This wheel counts tap changes: each turn of the input gear moves it 36°, and it stays locked in between.

Datum is the wheel's axis, with 0° toward the gear's axis 110 mm away. The gear carries a 10 mm peg at 40 radius and a locking disc of 34 radius, both 11 high. Below the gear there is no more room than that. A hub centres the wheel on 29.96 and is held by three M5 screws on a 41 circle, the first at 0°. The wheel also carries a 10 mm steel pin at 66 radius, which stands 68° clockwise in the middle one of the 19 positions. That pin throws another mechanism, and is the last stop if the limit switches fail. The peg can then push with about 2.1 kN. It runs in oil. 300 a year.

Ten steps a turn means ten slots with ten locking arcs between them. I cut the wheel from 10 mm 42CrMo4 plate and finish the working faces by milling; plate gives the outline directly, and 10 leaves 1 mm under the gear.

The slots are 10.6 wide and reach in to radius 64.2, just past the peg's deepest point at 65. The arcs have 34.2 radius, so the disc turns in them with 0.2 to spare.

A true Geneva at this distance would have its peg at 34, not 40. With a full-size wheel the peg would meet the horns too early. I end them at radius 82, on the circle that the peg's outer edge sweeps, so each turn moves the wheel exactly one pitch.

The pin's hole is a press fit beside a locking arc, with 5 mm of metal left. At 2.1 kN the round peg presses on the flat slot wall with 0.418 × √(2,100 × 210,000 / (10 × 5)) = about 1,240 MPa, which I accept for a rare emergency. The M5 threads go right through.

The part in CadQuery (millimetres):

```python
"""Dial wheel. Its horns end on the circle that the peg sweeps, so that each turn moves it one pitch."""

import math
import cadquery as cq

PRESS = 0.02
INPUT_R = 122
INPUT_AZ = 170
TAPS = 10
PITCH = 360 / TAPS
SLOT_PLAY, LOCK_PLAY = 0.6, 0.2  # a slot's width over the peg's, and an arc's radius over the locking disc's
DIAL_R = 108
DIAL_CENTRES = 110
DIAL_THROW = 40
DIAL_LOCK_R = 34
DIAL_PIN_R = 66
PEG_D = 10
WHEEL_T = 10
DIAL_CIRCLE = (41, 3, 0)
DIAL_BORE_R = 15


def polar(r, az):
    return (r * math.cos(math.radians(az)), r * math.sin(math.radians(az)))


def heading(a, b):
    return math.degrees(math.atan2(b[1] - a[1], b[0] - a[0]))


def corner(a, b, opposite):
    """The angle of a triangle between its sides a and b."""
    return math.degrees(math.acos((a * a + b * b - opposite * opposite) / (2 * a * b)))


DIAL_AZ = INPUT_AZ + corner(INPUT_R, DIAL_R, DIAL_CENTRES)
INPUT_AT = polar(INPUT_R, INPUT_AZ)
DIAL_AT = polar(DIAL_R, DIAL_AZ)
PEG_AZ = heading(DIAL_AT, INPUT_AT)


def geneva_wheel(radius, centres, throw, pin, lock, thickness):
    """Ten slots, and between them the arcs that the driver locks; one arc lies on +x."""
    wheel = cq.Workplane("XY").circle(radius).extrude(thickness)
    for k in range(TAPS):
        wheel = wheel.pushPoints([polar(centres, k * PITCH)]).circle(lock + LOCK_PLAY).cutThruAll()
    return (
        wheel.polarArray(centres, PITCH / 2, 360, TAPS)
        .slot2D(2 * throw + 1 + pin + SLOT_PLAY, pin + SLOT_PLAY)
        .cutThruAll()
    )


along, across = polar(DIAL_CENTRES, PITCH / 2)
horn = along - math.sqrt((DIAL_THROW + PEG_D / 2) ** 2 - (across + PEG_D / 2) ** 2)
diameter, count, start = DIAL_CIRCLE

result = (
    geneva_wheel(horn, DIAL_CENTRES, DIAL_THROW, PEG_D, DIAL_LOCK_R, WHEEL_T)
    .pushPoints([(0, 0)])
    .circle(DIAL_BORE_R)
    .cutThruAll()
    .polarArray(diameter / 2, start, 360, count)
    .circle(5 / 2)
    .cutThruAll()
    .pushPoints([polar(DIAL_PIN_R, DIAL_AZ + 180 - PEG_AZ)])
    .circle((PEG_D - PRESS) / 2)
    .cutThruAll()
)
```
